Closes the gear room of a hob head and carries the outer bearing of its pinion shaft. Distances are outward from the joint face.

- Head: a rim 480 mm across round the spindle, 176 mm round the pinion (axes 240 mm apart) and 100 mm round a shift screw. Six M10 threads.
- Pinion shaft: its 6210 bearing has its middle at 126 mm. The bearing's housing has a 110 mm spigot, a 150 mm flange and four M8 on a 130 mm circle. It must line up with two bearings in the head.
- A 100 kg flywheel on that shaft has its centre at 226 mm. It sweeps across the spindle's end, where a drawbar reaches 110 mm.
- Spindle: a 70 mm journal from −32 to 60 mm, shifting ±20; seal 90 × 10 mm.
- Bearing load: 10.4 × 138/344 from the gears + 0.98 × 444/344 from the flywheel = 5.4 kN.
- Oil stands 170 mm below the spindle and must be visible.
- 20 a year; no permanent tooling.

The flywheel has to run outside the drawbar, so the cover brings the bearing out to it. A neck, 156 mm outside and 110 mm inside, ends 140 mm from the joint. The flywheel then overhangs its bearing by 100 mm; with the bearing in the 25 mm plate it would be about 215 mm. At the neck's root the bearing load bends it with only 5400 × 101/280,000 = 1.9 MPa, so it is stiff.

- **Casting:** iron, cast in sand packed round a foam pattern that burns away, which needs no permanent tooling. It is relieved, then milled and bored.
- **Alignment:** two 8 mm dowels keep the neck in line with the head's bearings. Six sunk M10 screws hold the plate.
- **Spindle seal:** its pocket starts 29 mm out, in a 40 mm boss. There the seal stays on the journal at both ends of the shift.
- **Sight glass:** a G1/2 thread 170 mm below the spindle's axis, at oil level.

The model, in OpenSCAD:

```openscad
// Drum cover. Its joint face lies at y = 790; y points outward and z up.
// The spindle's axis is at x = 400, z = 0.

$fn = 96;
eps = 0.01;

function polar(radius, angle) = [radius * cos(angle), radius * sin(angle)];
function circle_of(d, count, start = 0) = [for (k = [0 : count - 1]) polar(d / 2, start + 360 * k / count)];

// Pinion bearing housing 6210
HOUSING_SPIGOT = 110;
HOUSING_BOLT_D = 8;
HOUSING_BOLT_LENGTH = 20;
HOUSING_BOLT_GRIP = 6;
HOUSING_BOLTS = circle_of(130, 4, 45);

SEAL_D = 90;  // DIN 3760: outside
G_HALF = 20.96;
HOB_X = 400;
PINION_X = 160;
HEAD_Y = 790;
DRUM_D = 480;
DRUM_COVER_T = 25;
DRUM_NECK = 930;
PINION_LOBE = 176;
REAR_SEAL_Y = HEAD_Y + 29;

// Screws M10x30
DRUM_BOLTS = concat([for (a = [75, 125, 180, 235, 285]) polar(226, a)], [[200, -112]]);
DRUM_BOLT_GRIP = 14;
CLEARANCE = 11;
COUNTERBORE = 18;

DRUM_DOWELS = [for (a = [100, 305]) polar(226, a)];
DRUM_GLASS_AT = [HOB_X + 85, HEAD_Y + DRUM_COVER_T, -170];
SHIFT_AT = [200, 110];

// A place whose z axis points along +y; its y axis points up.
module facing_y(at) {
    translate(at) rotate([90, 0, 180]) children();
}

module spindle_axis() {
    facing_y([HOB_X, 0, 0]) children();
}

module pinion_axis() {
    facing_y([PINION_X, 0, 0]) children();
}

// A cylinder over span along the z axis.
module boss(d, span) {
    translate([0, 0, span[0]]) cylinder(d = d, h = span[1] - span[0]);
}

// The housing round the spindle gear, its pinion and the shift screw.
module drum_outline(span) {
    translate([0, span[1], 0]) rotate([90, 0, 0])
        linear_extrude(span[1] - span[0]) {
            hull() {
                translate([HOB_X, 0]) circle(d = DRUM_D, $fn = 360);
                translate([PINION_X, 0]) circle(d = PINION_LOBE, $fn = 180);
            }
            translate(SHIFT_AT) circle(d = 100);
        }
}

start = HEAD_Y;

difference() {
    union() {
        drum_outline([start, start + DRUM_COVER_T]);
        pinion_axis() boss(156, [start, DRUM_NECK]);
        spindle_axis() boss(120, [start, start + 40]);
    }

    // The bore and tapped holes for the flanged bearing housing.
    pinion_axis() {
        boss(HOUSING_SPIGOT, [start - eps, DRUM_NECK + eps]);
        for (p = HOUSING_BOLTS)
            translate([p[0], p[1], DRUM_NECK])
                boss(HOUSING_BOLT_D, [HOUSING_BOLT_GRIP - HOUSING_BOLT_LENGTH - HOUSING_BOLT_D / 2, eps]);
    }

    spindle_axis() {
        boss(72, [start - eps, start + 40 + eps]);
        boss(SEAL_D, [REAR_SEAL_Y, start + 40 + eps]);

        for (p = DRUM_DOWELS)
            translate([p[0], p[1], start]) boss(8, [-eps, DRUM_COVER_T + eps]);

        // The clearance holes of the screws, counterbored above the heads' seats.
        for (p = DRUM_BOLTS)
            translate([p[0], p[1], start]) {
                boss(CLEARANCE, [-eps, DRUM_BOLT_GRIP + eps]);
                boss(COUNTERBORE, [DRUM_BOLT_GRIP, DRUM_BOLT_GRIP + 12]);
            }
    }

    facing_y(DRUM_GLASS_AT) boss(G_HALF, [-DRUM_COVER_T - eps, eps]);
}
```
